The lower end of a robot's upright axis is open and needs closing against dust and fingers. Measured in mm from the axis's centreline (y) and its back (z), the end shows a channel 68 wide up to z 53. Above a slot follows a separate cover, 52 wide, from z 61.5 to 68, with 4 mm bevels on its outer edges. The channel offers M3 threads, 9 deep, at y ±29.5, z 5.5 and z 43; the cover has its own fixings. Nothing turns or travels past the channel's end: the ball screw stops 1 mm inside. The robot's base plate lies 39 mm below, and fixtures stand on it, so keep the part shallow. It carries no load beyond a knock from a hand or a workpiece. The air is dry, with light dust. We build 400 a year.

Nothing here carries load, so a light moulded shell in ABS is enough. It draws from a two-part tool without slides, with 1° of draft on its walls.

Its outline is 68 mm wide over the channel and narrows to 52 mm over the cover, so one piece closes both and the slot between them. At 8 mm deep it leaves 31 mm above the base plate, and 29.3 mm under the heads of its M3 button screws, which stand 1.65 mm out from the face. The walls and the face are 2.5 mm thick, and the outer edges are rounded.

The four screws sit close to the sides. Their bosses run into the walls, and the two lower ones also into the bottom edge, so no thin gaps are left in the mould. The bosses reach the rim and bear on the channel's end, so tightening does not bow the face. The holes are 3.4 mm at the outside and widen slightly inward, to draw off the core.

CAD program (FreeCAD, mm):

```python
"""Z end cap. The brief's y and z are x and y here; z points out of the channel's end, on which the rim lies at z = 0."""

import math
import FreeCAD as App
import Part
from FreeCAD import Vector

CLEARANCE = {2: 2.4, 3: 3.4, 4: 4.5, 5: 5.5, 6: 6.6}


def grid(xs, ys):
    return [(x, y) for x in xs for y in ys]


def both(*sizes):
    return [side * size for size in sizes for side in (-1, 1)]


CAP_T, CAP_WALL, CAP_BOSS, CAP_LIFT, DRAFT = 8, 2.5, 3.2, 0.4, 1  # a cap stays clear of the face that its module is bolted to
COVER_BEVEL = 4

height, wall_top = 68, 53
width, cover_half = 68, 26
port_y, port_zs = 29.5, (5.5, 43)
ports = grid(both(port_y), port_zs)


def directions(corners, k):
    """The directions of the sides that run into and out of a corner."""
    before, here, after = (Vector(*corners[i % len(corners)][:2], 0) for i in (k - 1, k, k + 1))
    return (here - before).normalize(), (after - here).normalize()


def inset(corners, amount):
    """Counterclockwise corners (y, z, radius), with all sides moved inward and the radii kept."""
    moved = []
    for k, (y, z, r) in enumerate(corners):
        a, b = directions(corners, k)
        shift = amount / (1 + a.dot(b))
        moved.append((y - (a.y + b.y) * shift, z + (a.x + b.x) * shift, r))
    return moved


def rounded(corners, level, inward):
    """The outline with rounded corners, moved inward about the centres of its arcs."""
    arcs = []
    for k, (y, z, r) in enumerate(corners):
        a, b = directions(corners, k)
        turn = math.copysign(1, a.cross(b).z)
        centre = Vector(y, z, level) + (b - a).normalize() * (r / math.cos(a.getAngle(b) / 2))
        radius = r - turn * inward
        start, end = (centre + Vector(d.y, -d.x, 0) * (turn * radius) for d in (a, b))
        circle = Part.Circle(centre, Vector(0, 0, turn), radius)
        arcs.append((Part.Arc(circle, circle.parameter(start), circle.parameter(end)), start, end))
    edges = []
    for k, (arc, start, end) in enumerate(arcs):
        edges.append(arc.toShape())
        edges.append(Part.LineSegment(end, arcs[(k + 1) % len(arcs)][1]).toShape())
    return Part.Wire(edges)


def drafted(corners, height):
    inward = height * math.tan(math.radians(DRAFT))
    return Part.makeLoft([rounded(corners, 0, 0), rounded(corners, height, inward)], True, True)


def fillet_top(form, height, radius):
    return form.makeFillet(radius, [e for e in form.Edges if e.CenterOfMass.z > height - 0.01])


def mirrored(half):
    return [*half, *((-y, z, r) for y, z, r in reversed(half))]


def cap_corners(r):
    side = width / 2
    return mirrored([(side, CAP_LIFT, r), (side, wall_top - 2, r), (cover_half, wall_top + 4, r),
                     (cover_half, height - COVER_BEVEL, r), (cover_half - COVER_BEVEL, height, r)])


def cap_room():
    """The cap's hollow, less a boss at each screw that runs into the nearest walls."""
    walls = inset(cap_corners(1.4), CAP_WALL)
    side, bottom, r = walls[0]
    edge = port_y - CAP_BOSS
    boss_r = CAP_BOSS - 0.5
    low, high = port_zs
    return mirrored([
        (edge, bottom, r), (edge, low + CAP_BOSS, boss_r), (side, low + CAP_BOSS, r),
        (side, high - CAP_BOSS, r), (edge, high - CAP_BOSS, boss_r), (edge, high + CAP_BOSS, boss_r), (side, high + CAP_BOSS, r),
        *walls[1:5],
    ])


shell = fillet_top(drafted(cap_corners(3.5), CAP_T), CAP_T, 1.2)
room = fillet_top(drafted(cap_room(), CAP_T - CAP_WALL), CAP_T - CAP_WALL, 1.1)
shell = shell.cut(room)
for y, z in ports:
    shell = shell.cut(Part.makeCone(CLEARANCE[3] / 2 + CAP_T * math.tan(math.radians(DRAFT)), CLEARANCE[3] / 2, CAP_T, Vector(y, z, 0)))

result = shell
Part.show(result)
```
